- The servo's final wheel and output shaft in one. Heights from the wheel's underside.
- Driven by 7 teeth, module 0.4, 25°, shift +0.3, tips 3.77 mm, 6.0 mm away, up to 4.5. Reduction 3.29.
- Below: sensor shaft, 1.4 mm, ending at 3.05; its last 1.5 has a flat, 1.1 over, which faces 0° at mid-travel. It must turn with the output. A gear at -0.2 catches hard pushes. The driving pinion's own wheel, 9.7 mm over the tips, has its top at -0.35.
- Above: fixed nylon sleeve, bore 4.88, outside 6.2, from 3.35 to 6.75.
- Stop ribs hang from a ceiling at 5.85 down to 4.65, out to radius 5.0. Their faces lie 110.7° either side of centre; travel must end at 95°. The driving pinion is at 180°.
- Housing bore: 10.0.
- Horn: 4.8 mm, 21-tooth spline, from 6.75, 3 high; 2 mm tapping screw.
- Load: 0.157 N m at stall, which the drive cuts to a third after a second; 16 N sideways on the spline.
- 500,000 a year.

Acetal suits both duties: teeth under 0.157 / 0.0046 = 34 N, and a journal turning in nylon. At stall the tooth roots bear about 68 MPa with their notch, near acetal's yield, so the teeth rely on the drive falling back to a third after a second. The reduction gives 23 teeth, 9.74 mm over the tips, and the wheel is 4.5 mm wide to spread the load.

The sleeve reaches below the wheel's top, so a ring groove 1.3 mm deep receives it. Its floor lies 0.15 mm under the sleeve and stops the gear from lifting.

The stop lug is 31.3 degrees wide, which turns ribs at 110.7 into a stop at 95. It fills two tooth gaps that never reach the driving pinion.

The sensor's shaft enters a 1.4 mm round bore first, where it bends most, then a D-shaped end 0.04 mm undersize that grips the flat.

The spline has 21 V-shaped gaps and a 1.6 mm pilot, 4.8 mm deep, for the horn screw. Coring 1.4 mm deep from below lightens the thick hub. Injection moulding forms it all in one shot.

The part in CadQuery (millimetres):

```python
"""Output gear."""

from math import acos, cos, pi, radians, sin, sqrt, tan
import cadquery as cq

TOWER_TOP = 27.9
FINE_EDGE = 0.15
WALL = 0.9
ROOT = 0.2
DECK_TOP = 15.8  # the deck under the gear train; absolute heights here count from the case's underside, and the wheel's own is OUTPUT_Z
TOWER_CEILING = TOWER_TOP - WALL
END_PLAY = 0.15
PRESS = 0.04
LEAD_IN = 0.3
STAGES = [(0.2, 9, 48, 0.5), (0.25, 9, 39, 0.6), (0.3, 9, 31, 0.4), (0.4, 7, 23, 0.3)]
TIPS = [(2.34, 9.9), (2.96, 10.06), (3.49, 9.7), (3.77, 9.74)]
FEET = [(1.56, 9.13), (2.0, 9.15), (2.45, 8.66), (2.52, 8.49)]
PRESSURE_ANGLE, BACKLASH = 25, 0.03
FACES = [0.8, 1.0, 2.2, 4.5]
DECK_GAP = 0.3
WHEEL_GAP = 0.35
OUTPUT_Z = DECK_TOP + DECK_GAP + WHEEL_GAP * 3 + sum(FACES[:3])
OUTPUT_GROOVE = (1.6, 2.6, 1.4)
GROOVE_DRAFT = 5
GATES, GATE_CIRCLE, GATE_DIMPLE = 3, 3.45, (1.0, 0.3)  # sunk gates under each wheel: number, radius, size of a dimple
SPLINE_D, SPLINE_ROOT, SPLINE_TEETH, SPLINE_GAP_ANGLE, SPLINE_TOP = 4.8, 4.4, 21, 100, 30.9
HORN_PILOT, HORN_PILOT_DEEP = 1.6, 4.8
SLEEVE_D, SLEEVE_Z = 6.2, 24.5  # the plain bearing reaches down into the wheel, close to the tooth load
LUG_RADIUS = 4.8
LUG_ANGLE = 2 * 360 / STAGES[3][2]
POT_SHAFT, POT_FLAT, POT_KEY, POT_SHAFT_TOP = 1.4, 1.1, 1.5, 24.2  # shaft, size over its flat, length of the flat, its end


def level(z):
    """A workplane at that height, its origin on the axis."""
    return cq.Workplane("XY", origin=(0, 0, z))


def edges_at(part, z):
    return part.edges(cq.selectors.BoxSelector((-20, -20, z - 0.01), (20, 20, z + 0.01), boundingbox=True))


def polar(radius, angle):
    return (radius * cos(angle), radius * sin(angle))


def teeth_outline(module, teeth, shift, tip_d, foot_d, first_tooth):
    """Involute teeth with fully rounded roots; one tooth points along first_tooth."""
    pressure = radians(PRESSURE_ANGLE)
    base, tip, foot = module * teeth / 2 * cos(pressure), tip_d / 2, foot_d / 2

    def half_tooth(radius):
        roll = acos(min(base / radius, 1))
        return (pi / 2 + 2 * shift * tan(pressure) - BACKLASH / 2 / module) / teeth + tan(pressure) - pressure - (tan(roll) - roll)

    radii = [foot + (tip - foot) * (k / 7) ** 1.5 for k in range(8)]
    pitch = 2 * pi / teeth
    outline = level(0).moveTo(*polar(foot, radians(first_tooth) - half_tooth(foot)))
    for k in range(teeth):
        middle = radians(first_tooth) + k * pitch
        rising = [polar(r, middle - half_tooth(r)) for r in radii]
        falling = [polar(r, middle + half_tooth(r)) for r in reversed(radii)]
        outline = (
            outline.spline(rising[1:], includeCurrent=True)
            .threePointArc(polar(tip, middle), falling[0])
            .spline(falling[1:], includeCurrent=True)
            .tangentArcPoint(polar(foot, middle + pitch - half_tooth(foot)), relative=False)
        )
    return outline.close()


def wheel_outline(stage, toward):
    """A stage's wheel, with a gap toward its pinion."""
    module, _, teeth, shift = STAGES[stage]
    return teeth_outline(module, teeth, -shift, TIPS[stage][1], FEET[stage][1], toward + 180 / teeth)


def sector_outline(inner, outer, middle, angle):
    start, centre, end = [radians(middle + k * angle / 2) for k in (-1, 0, 1)]
    return (
        level(0)
        .moveTo(*polar(inner, start))
        .lineTo(*polar(outer, start))
        .threePointArc(polar(outer, centre), polar(outer, end))
        .lineTo(*polar(inner, end))
        .threePointArc(polar(inner, centre), polar(inner, start))
        .close()
    )


def flatted_outline(diameter, over_flat):
    """The section of a shaft with one flat, which faces +x, away from the driving pinion."""
    radius = diameter / 2
    flat = over_flat - radius
    half = sqrt(radius**2 - flat**2)
    return level(0).moveTo(flat, -half).threePointArc((-radius, 0), (flat, half)).close()


def wheel_hollows(inner, outer, depth):
    """What is sunk into a wheel's underside: the dimples that keep the gates' stubs clear of the wheel below, and its coring."""
    draft = depth * tan(radians(GROOVE_DRAFT))
    groove = (
        cq.Workplane("XZ")
        .polyline([(inner, 0), (outer, 0), (outer - draft, depth), (inner + draft, depth)])
        .close()
        .revolve(360, (0, 0, 0), (0, 1, 0))
    )
    groove = edges_at(groove, depth).fillet(ROOT)
    dimples = level(0).polarArray(GATE_CIRCLE, 0, 360, GATES).circle(GATE_DIMPLE[0] / 2).extrude(GATE_DIMPLE[1])
    return groove.union(dimples)


top, lug, spline, thrust = (z - OUTPUT_Z for z in (SPLINE_TOP, TOWER_CEILING - ROOT, TOWER_TOP, SLEEVE_Z - END_PLAY))
deep = SPLINE_D - SPLINE_ROOT
wide = deep * tan(radians(SPLINE_GAP_ANGLE / 2))

# Journal and spline
gear = level(0).circle(SPLINE_D / 2).extrude(top).faces(">Z").chamfer(LEAD_IN)
gap = (
    cq.Workplane("XY", origin=(SPLINE_ROOT / 2, 0, spline))
    .polyline([(0, 0), (deep, -wide), (deep, wide)])
    .close()
    .extrude(top - spline)
)
for k in range(SPLINE_TEETH):
    gear = gear.cut(gap.rotate((0, 0, 0), (0, 0, 1), k * 360 / SPLINE_TEETH))
gear = (
    gear.faces(">Z")
    .workplane(origin=(0, 0, top))
    .cskHole(HORN_PILOT, HORN_PILOT + 2 * FINE_EDGE, 90, HORN_PILOT_DEEP)
)

# Wheel, stop lug, and the groove of the cover's sleeve, whose floor is the thrust face
gear = gear.union(wheel_outline(3, 180).extrude(FACES[3]))
gear = gear.union(sector_outline(SLEEVE_D / 2, LUG_RADIUS, 0, LUG_ANGLE).extrude(lug))
gear = gear.cut(level(thrust).circle(SLEEVE_D / 2 + END_PLAY).circle(SPLINE_D / 2).extrude(lug - thrust))
gear = edges_at(gear, thrust).fillet(FINE_EDGE)
gear = gear.cut(wheel_hollows(*OUTPUT_GROOVE))

# Bore: round where the potentiometer's shaft is bent most, then keyed and tight up to the shaft's end
bore = POT_SHAFT_TOP - OUTPUT_Z
gear = gear.cut(flatted_outline(POT_SHAFT - PRESS, POT_FLAT - PRESS).extrude(bore))
# a steep lead-in leaves the face round the bore wide
gear = (
    gear.faces("<Z")
    .workplane(origin=(0, 0, 0))
    .cskHole(POT_SHAFT, POT_SHAFT + 2 * LEAD_IN * tan(radians(30)), 60, bore - POT_KEY + END_PLAY)
)

result = gear
```
